We need 1,000 a year of a bearing support for a drone's tilting camera, one for each side of its frame and both alike. Datum: the tilt axis where it meets the frame's inner side; z runs outward along the axis, y up, x across.

- Two frame plates stand 22 mm apart, at x = ±11. Each has 3.2 mm holes at z = 7, y = ±14. The plates end at y = −21 and are 14 mm wide along z.
- A 623 ball bearing (3 x 10 x 4 mm) carries the axle, an M3 screw from the inner side. Its locknut is fitted from outside, and a 5 mm spacer reaches the bearing's inner ring from inside.
- On one side a servo rests on the outer face, with M3 screws at (±5, 19.4). Its case begins at y = 23.9 and slides 0.75 mm either way to tighten a belt.
- The camera loads the axle with 15 N, the belt with up to 120 N.

The block fills the gap between the plates and ties them together: 22 mm across, 14 mm deep, and from y = −21 up to 22.7. That top leaves the servo's case free at the lower end of its slide.

It is milled from aluminium 6061-T6, which holds both a bearing seat and threads, then anodised. The seat is bored to 9.99 mm from the outer side, for a light press fit. It is plugged during anodising, since a layer of 10 µm would narrow it by about 0.01 mm and double the interference. It ends at a lip 1.5 mm thick, so the bearing can't move inward. The lip's 7.5 mm hole clears the spacer and the inner ring. Beyond the bearing the bore stays open, so a socket reaches the locknut.

M3 threads, 7 mm deep, enter from both sides at y = ±14, well clear of the bore. The servo's two threads run right through the depth. Both blocks have them, so one part serves either side.

The part in CadQuery (millimetres):

```python
"""Pitch block."""

import math
import cadquery as cq

B623 = (3, 5.2, 10, 4)
GRIP = 0.01
LEAD_IN = 0.3
PITCH_Z = -191
YOKE_OUT = 107.5
YOKE_IN = 93.5
YOKE_END = -212
YOKE_GAP = 22
BLOCK_SCREW = 14
BLOCK_LIP = 1.5
BLOCK_LIP_D = 7.5
SERVO = (40, 20, 26)
SERVO_HOLES = (24.5, 5)
SERVO_SHAFT = 10
TAKE_UP = 1.2
BELT_PITCH = 3
BELT_TEETH = 56
TEETH = (16, 24)
PITCH_D = [n * BELT_PITCH / math.pi for n in TEETH]
BELT_FREE = (BELT_TEETH - sum(TEETH) / 2) * BELT_PITCH
BELT_SPAN = (BELT_FREE + math.sqrt(BELT_FREE ** 2 - 2 * (PITCH_D[1] - PITCH_D[0]) ** 2)) / 4
PITCH_SERVO_Z = PITCH_Z + BELT_SPAN - SERVO_SHAFT


def half_section(*points):
    """A turned outline, as (radius, z) points."""
    return cq.Workplane("XZ").polyline(points).close()


BLOCK_T = YOKE_OUT - YOKE_IN
BLOCK_HALF, BLOCK_TAP = PITCH_SERVO_Z - SERVO[0] / 2 - TAKE_UP - PITCH_Z, 7
BLOCK_LUGS = [(y, PITCH_SERVO_Z - SERVO_HOLES[0] - PITCH_Z) for y in (-SERVO_HOLES[1], SERVO_HOLES[1])]


def yoke_block(low, high, lugs, screws):
    """Fills the gap between the yoke plates: x across the gap, y up, z outward from its inner face."""
    block = (
        cq.Workplane("XY")
        .center(0, (high + low) / 2)
        .rect(YOKE_GAP, high - low)
        .extrude(BLOCK_T)
        .edges("|Z")
        .fillet(0.5)
    )
    block = block.cut(cq.Workplane("XY").pushPoints(lugs).circle(1.5).extrude(BLOCK_T))
    points = [(y, BLOCK_T / 2) for y in screws]
    block = block.cut(cq.Workplane("YZ").pushPoints(points).circle(2.5 / 2).extrude(YOKE_GAP, both=True))
    for side in (1, -1):
        block = block.cut(
            cq.Workplane("YZ")
            .workplane(offset=side * YOKE_GAP / 2)
            .pushPoints(points)
            .circle(3 / 2)
            .extrude(-side * BLOCK_TAP)
        )
    return block


seat = (B623[2] - GRIP) / 2
bore = half_section(
    (0, 0),
    (BLOCK_LIP_D / 2, 0),
    (BLOCK_LIP_D / 2, BLOCK_LIP),
    (seat, BLOCK_LIP),
    (seat, BLOCK_T - LEAD_IN),
    (seat + LEAD_IN, BLOCK_T),
    (0, BLOCK_T),
).revolve(360, (0, 0, 0), (0, 1, 0))
block = yoke_block(YOKE_END - PITCH_Z, BLOCK_HALF, BLOCK_LUGS, (BLOCK_SCREW, -BLOCK_SCREW)).cut(bore)

result = block
```
